Design the motor-side half of a flat gear case, 200 a year, for dry rooms. Datum: joint face and output axis; mm.

- Other half: outline 127 × 86.4, left end x −46.3; M5 × 16 screws, 10.5 in its thread, at (−38.8, ±27), (23.6, ±37), (73, ±35.6); 3.175 dowels, 9.3 proud, at (−41, −37.5), (75, 14).
- Output bearing, (0, 0): 28.575 outside, height 0.86 to 8.8, must float; 530 N. Its 17.9 wide nut is tightened from outside.
- Pinion bearing, (45.6, 0): 28.575 outside, height 1.4 to 9.3, flange 31.1 × 1.57 at the joint end; 100 N. A 25.4 coupling passes through its seat.
- Motor spacer: face at height 11.8, spigot 44.41 × 1.6, M5 × 12 screws on a 47.14 square round (45.6, 0), 9 in its thread.
- Wheel: 75.1 across, up to height 0.5.
- The case must reopen.

Two bearing seats and two dowel holes have to agree with the other half, so I mill all four from the joint side in one set-up. 6061-T6 is light and suits a dry room.

Both seats are 28.59 mm, a sliding fit, so closing the case loads no ball. The output seat stops at a lip 0.3 mm beyond the bearing, and a 22.2 mm opening lets a socket reach the nut. The pinion bearing's flange has 0.15 mm of float before it meets the pocket floor.

Two of the spacer's screws lie under the wheel. I sink all four heads from inside, onto a 3 mm web, which puts them 0.7 mm below the pocket floor. A 44.45 mm register outside centres the spacer.

One dowel gets a round hole, the other a slot that points at the first, so small errors in their spacing don't bind. Two shallow pry slots in the joint open the case.

The model, in CadQuery:

```python
"""Motor plate."""

import math
import cadquery as cq

INCH = 25.4
R8 = (INCH / 2, INCH * 9 / 8, 7.94, 0, 0, 17.6)
FR8 = (*R8[:3], 31.1, 1.57, R8[5])
SEAT_PLAY = 0.015
PINION_SEAT, REAR_SEAT = (size[1] + SEAT_PLAY for size in (FR8, R8))
WHEEL_FACE, PINION_FACE = INCH / 4, 7.0
CENTRES = 45.6
CASE_L, CASE_H, CASE_R = 127.0, 86.4, 0.8
CASE_LEFT = -46.3
CASE_RIGHT = CASE_LEFT + CASE_L
MOTOR_PLATE_T = 11.8
EDGE_BREAK, LEAD_IN = 0.3, 0.4
CASE_SCREWS = [(x, side * y) for x, y in ((-38.8, 27.0), (23.6, 37.0), (73.0, 35.6)) for side in (1, -1)]
SCREW_CLEAR, COUNTERBORE_D, COUNTERBORE_DEPTH = 5.5, 9.6, 6.3
SPACER_SCREW_WEB = 3.0  # under the heads of the spacer's screws, which enter from the joint side
NUT_OPENING_D = 22.2
PRY_W, PRY_DEPTH, PRY_REACH, PRY_R, PRY_FROM_LEFT, PRY_FROM_RIGHT = 11.0, 1.3, 5.0, 3.0, 10.3, 17.0
PRY_SLOTS = [(CASE_LEFT + PRY_FROM_LEFT, 1), (CASE_RIGHT - PRY_FROM_RIGHT, -1)]  # x and edge
DOWELS = [(-41.0, -37.5), (75.0, 14.0)]
DOWEL_SLIP = 3.2
DOWEL_PROUD = 9.3
DOWEL_SLOT = 0.6
DOWEL_SLIP_DEPTH = DOWEL_PROUD + 1
DOWEL_LINE = math.degrees(math.atan2(DOWELS[1][1] - DOWELS[0][1], DOWELS[1][0] - DOWELS[0][0]))
WHEEL_ROOM_D, PINION_ROOM_D, ROOM_BLEND = 77.0, 37.0, 4.0
REGISTER_D, REGISTER_DEPTH = 44.45, 1.8  # takes the spacer's spigot
FLANGE_NUT_Z, REAR_FLOAT, PINION_FLOAT = 8.8, 0.3, 0.15
HUB_LAND = 0.4
REAR_BEARING_Z = FLANGE_NUT_Z - R8[2]
REAR_LIP_Z = FLANGE_NUT_Z + REAR_FLOAT
WHEEL_Z = REAR_BEARING_Z - HUB_LAND - WHEEL_FACE
PINION_Z, PINION_GAP = WHEEL_Z - (PINION_FACE - WHEEL_FACE) / 2, 0.6
PINION_BEARING_Z = PINION_Z + PINION_FACE + PINION_GAP
MOTOR_FLOOR_Z = PINION_BEARING_Z + FR8[4] + PINION_FLOAT
BOLT_SQUARE = 47.14
MOTOR_SCREWS = [(x * BOLT_SQUARE / 2, y * BOLT_SQUARE / 2) for x, y in ((1, 1), (-1, 1), (-1, -1), (1, -1))]


def gear_room():
    """The pocket for wheel, pinion and grease"""
    wheel = cq.Workplane("XY").circle(WHEEL_ROOM_D / 2).extrude(MOTOR_FLOOR_Z)
    pinion = cq.Workplane("XY").center(CENTRES, 0).circle(PINION_ROOM_D / 2).extrude(MOTOR_FLOOR_Z)
    return wheel.union(pinion).edges("|Z").edges(">Y or <Y").fillet(ROOM_BLEND)


def rims(part, z, diameters):
    """The round edges of these diameters that lie at height z."""
    return [
        e
        for e in part.edges("%CIRCLE").vals()
        if abs(e.Center().z - z) < 1e-6 and any(abs(2 * e.radius() - d) < 1e-6 for d in diameters)
    ]


joint_side = cq.Workplane("XY")
outer_side = cq.Workplane("XY", origin=(0, 0, MOTOR_PLATE_T))

plate = (
    cq.Workplane("XY")
    .center(CASE_LEFT + CASE_L / 2, 0)
    .rect(CASE_L, CASE_H)
    .extrude(MOTOR_PLATE_T)
    .edges("|Z")
    .fillet(CASE_R)
    .faces("<Z or >Z")
    .edges()
    .chamfer(EDGE_BREAK)
)

pry_slots = (
    cq.Workplane("XY")
    .pushPoints([(x, side * CASE_H / 2) for x, side in PRY_SLOTS])
    .rect(PRY_W, 2 * PRY_REACH)
    .extrude(PRY_DEPTH)
    .edges("|Z")
    .fillet(PRY_R)
)
plate = plate.cut(gear_room()).cut(pry_slots)

plate = (
    plate.copyWorkplane(joint_side)
    .pushPoints(DOWELS[:1])
    .circle(DOWEL_SLIP / 2)
    .cutBlind(DOWEL_SLIP_DEPTH)
    .copyWorkplane(joint_side)
    .pushPoints(DOWELS[1:])
    .slot2D(DOWEL_SLOT + DOWEL_SLIP, DOWEL_SLIP, DOWEL_LINE)
    .cutBlind(DOWEL_SLIP_DEPTH)
    .copyWorkplane(joint_side)
    .circle(REAR_SEAT / 2)
    .cutBlind(REAR_LIP_Z)
    .copyWorkplane(joint_side)
    .pushPoints([(CENTRES + x, y) for x, y in MOTOR_SCREWS])
    .circle(COUNTERBORE_D / 2)
    .cutBlind(MOTOR_PLATE_T - SPACER_SCREW_WEB)
)

plate = (
    plate.copyWorkplane(outer_side)
    .pushPoints([(CENTRES + x, y) for x, y in MOTOR_SCREWS])
    .hole(SCREW_CLEAR)
    .copyWorkplane(outer_side)
    .pushPoints([(0, 0)])
    .hole(NUT_OPENING_D)
    .copyWorkplane(outer_side)
    .pushPoints(CASE_SCREWS)
    .cboreHole(SCREW_CLEAR, COUNTERBORE_D, COUNTERBORE_DEPTH)
    .copyWorkplane(outer_side)
    .pushPoints([(CENTRES, 0)])
    .cboreHole(PINION_SEAT, REGISTER_D, REGISTER_DEPTH)
)

plate = plate.newObject(
    rims(plate, MOTOR_FLOOR_Z, (REAR_SEAT, PINION_SEAT)) + rims(plate, MOTOR_PLATE_T, (REGISTER_D,))
).chamfer(LEAD_IN)
plate = (
    plate.faces("<Z")
    .edges()
    .filter(lambda e: any((e.Center() - cq.Vector(*at)).Length < DOWEL_SLIP for at in DOWELS))
    .chamfer(EDGE_BREAK)
)

result = plate
```
